Background: a helicopter's control board lies in an open metal case. Cables plug in from above, and a motion sensor must ride on top.

Requirements, from the case's centre (x across, y along):

1. Close the case, which is 80 × 132 mm with 5 mm corners and has M3 threads at x = ±35, y = ±61.
2. Let plugs through to two rows of sockets at x = ±27. The rows reach 45 mm each way along y.
3. Carry the sensor, 36 × 56 mm and 55 g, flat at the centre on foam tape. It must not flutter.
4. Give a bonding face for a plastic wall, 1.6 mm thick, that stands flush with the case's outline, except at the corners, where it steps in 9 mm both ways to leave the screws outside, and keeps rain off the plugs.
5. Screen the board from the ignition as far as the openings allow.

Thirty are needed a year.

Everything asked for lies in one plane, so this is a flat plate: aluminium 5052-H32, 2 mm thick, laser-cut and left bare. Metal continues the case's screening, and 2 mm is stiff enough to hold a 55 g sensor steady.

The outline is the case's own, 80 by 132 mm with 5 mm corners. Four 3.4 mm holes take the M3 screws.

Each row of sockets gets one slot, 13 mm wide and 94 mm long, instead of a window for every plug. The sockets end 2 mm inside it, and there is room to grip a plug. Between the slots a strip of 41 mm remains, and the 36 mm sensor lies on it with 2.5 mm to spare at each side. Outside them 6.5 mm is left at the edge, enough for the 1.6 mm wall and its sealant. Where the wall steps in round the screws, it passes 8.4 mm beyond the slots' ends.

CAD program (CadQuery, mm):

```python
"""Avionics lid."""

import cadquery as cq

CLEAR = {2: 2.4, 2.5: 2.9, 3: 3.4, 4: 4.5, 5: 5.5}  # ISO 273 clearance holes
SHEET = 2
BOX = (80, 132, 14)
BOX_SCREWS = [(x, y) for x in (-35, 35) for y in (-61, 61)]
PLUG_ROW = 27  # the two rows of sockets, from the board's middle

SIDES = (-1, 1)

sockets = (
    cq.Workplane("XY")
    .pushPoints([(s * PLUG_ROW, 0) for s in SIDES])
    .rect(13, 94)
    .extrude(SHEET)
    .edges("|Z")
    .fillet(3)
)

lid = (
    cq.Workplane("XY")
    .box(BOX[0], BOX[1], SHEET, centered=(True, True, False))
    .edges("|Z")
    .fillet(5)
    .cut(sockets)
    .faces(">Z")
    .workplane(origin=(0, 0, SHEET))
    .pushPoints(BOX_SCREWS)
    .hole(CLEAR[3])
)

result = lid
```
